The supply cable of a 380 V screw jack motor ends in a box on the motor frame, which must keep the terminals to IP54 in a dusty hall; 1,000 boxes are made a year. The frame's milled seat, the datum, is 64 mm square with four M4 threads on a 50 mm square round a pocket 56 mm wide whose corners are cut off by 13 mm, a 2 mm rubber gasket on it should be squeezed to 1.5 mm, and a terminal board 26 x 41 mm stands in the pocket with its studs reaching 24.5 mm up. On top comes a lid 78 mm square, with a gasket and four M4 screws on a 64 mm square, and one side takes an M16x1.5 cable gland.

Four walls, a floor and a rim in one tight piece suit a gravity die casting in A356. The die parts at the top of the rim, and outside and cavity both narrow towards the floor by 2 degrees a side, so the box releases without slides.

The box is 31 mm high, which puts its rim 8 mm above the studs and leaves room for nuts and wires. The floor is open over the frame's pocket, so the board stands on the frame and the coil ends rise beside it.

Four feet, 1.5 mm high, pass through the gasket to the seat. The screws then clamp metal on metal, and the rubber keeps its set squeeze.

Walls are 4 mm. On the gland's side a pad makes 6.5 mm, which holds four turns of the 1.5 mm pitch thread instead of fewer than three. The corners are thickened below the rim to hold the lid's M4 threads, 9 mm deep.

The part in CadQuery (millimetres):

```python
"""Terminal box. z = 0 is the floor's underside, 1.5 mm above the frame's seat, on which the feet stand."""

from math import radians, tan
import cadquery as cq

PITCH = {4: 0.7, 5: 0.8, 6: 1, 8: 1.25}     # ISO 261 coarse
DIE_DRAFT, SKIN = 2, 1.5                    # gravity die castings
M4 = 4
M4_HOLE = 4.5
M4_TAP = 9
M4_DRILL = 10.5
BOX_W = 73
BOX_H = 31
BOX_WALL = 4
BOX_CORNER = 8
RIM_W = 78
RIM_H = 5
RIM_R = 6
LID_SCREWS = 64
SEAT_W = 64
SQUEEZED = 1.5
BOX_SCREWS, BOX_FOOT, POCKET_W, POCKET_CORNER = 50, 7, SEAT_W - 2 * BOX_WALL, 13
GLAND_Z = 15
GLAND_D = 16
GLAND_L = 8
GLAND_SEAT = cq.Plane(cq.Location((-RIM_W / 2 + (BOX_H - GLAND_Z) * tan(radians(DIE_DRAFT)), 0, GLAND_Z), (0, -90 - DIE_DRAFT, 0)))


def square(pitch, z=0):
    return cq.Workplane("XY", origin=(0, 0, z)).rarray(pitch, pitch, 2, 2)


def drilled(d, depth):
    """A blind hole with the drill's point, from z = 0 down."""
    return (
        cq.Workplane("XZ")
        .polyline([(0, 0), (0, -depth - d / 2 * tan(radians(20))), (d / 2, -depth), (d / 2, 0)])
        .close()
        .revolve(360, (0, 0, 0), (0, 1, 0))
    )


def tapped(d, tap, drill):
    """A blind tapped hole, from z = 0 down."""
    return cq.Workplane("XY").circle(d / 2).extrude(-tap).union(drilled(d - PITCH[d], drill))


def octagon(width, corner):
    """A square's outline with its corners cut off."""
    far, near = width / 2, width / 2 - corner
    return [(far, near), (near, far), (-near, far), (-far, near), (-far, -near), (-near, -far), (near, -far), (far, -near)]


def box_casting():
    """The terminal box as cast. It parts at the top of the rim."""
    top = cq.Workplane("XY", origin=(0, 0, BOX_H))
    box = top.polyline(octagon(BOX_W, BOX_CORNER)).close().extrude(-BOX_H, taper=DIE_DRAFT)
    for width, depth in ((BOX_W + 1, M4_DRILL + 2), (RIM_W, RIM_H)):
        outline = cq.Sketch().rect(width, width).vertices().fillet(RIM_R)
        box = box.union(
            cq.Workplane("XY", origin=(0, 0, BOX_H)).placeSketch(outline).extrude(-depth, taper=DIE_DRAFT)
        )
    pad = (                                 # pad for the gland
        cq.Workplane("XY", origin=(0, 0, BOX_H))
        .center(-RIM_W / 2 + BOX_WALL, 0)
        .rect(2 * BOX_WALL, GLAND_D + 12)
        .extrude(-BOX_H, taper=DIE_DRAFT)
    )
    cavity = (
        cq.Workplane("XY", origin=(0, 0, BOX_H))
        .polyline(octagon(BOX_W - 2 * BOX_WALL, BOX_CORNER - 1))
        .close()
        .extrude(BOX_WALL - BOX_H, taper=DIE_DRAFT)
        .faces("<Z")
        .edges()
        .fillet(SKIN)
    )
    pocket = (                              # the floor is open round the terminal board
        cq.Workplane("XY", origin=(0, 0, BOX_WALL))
        .polyline(octagon(POCKET_W, POCKET_CORNER))
        .close()
        .offset2D(BOX_WALL * tan(radians(DIE_DRAFT)), "intersection")
        .extrude(-BOX_WALL, taper=DIE_DRAFT)
    )
    # feet stand through the gasket, so that the screws clamp metal on metal
    foot = cq.Solid.makeCone(BOX_FOOT / 2 - 0.1, BOX_FOOT / 2, SQUEEZED, cq.Vector(0, 0, -SQUEEZED))
    feet = square(BOX_SCREWS).eachpoint(lambda loc: foot.moved(loc))
    return box.union(pad).cut(cavity).cut(pocket).union(feet)


lid_hole = tapped(M4, M4_TAP, M4_DRILL).val()

result = (
    box_casting()
    .cut(square(LID_SCREWS, BOX_H).eachpoint(lambda loc: lid_hole.moved(loc)))
    .cut(square(BOX_SCREWS, BOX_WALL).circle(M4_HOLE / 2).extrude(-BOX_WALL - SQUEEZED))
    .cut(cq.Workplane(GLAND_SEAT).circle(GLAND_D / 2).extrude(-GLAND_L))
)
```
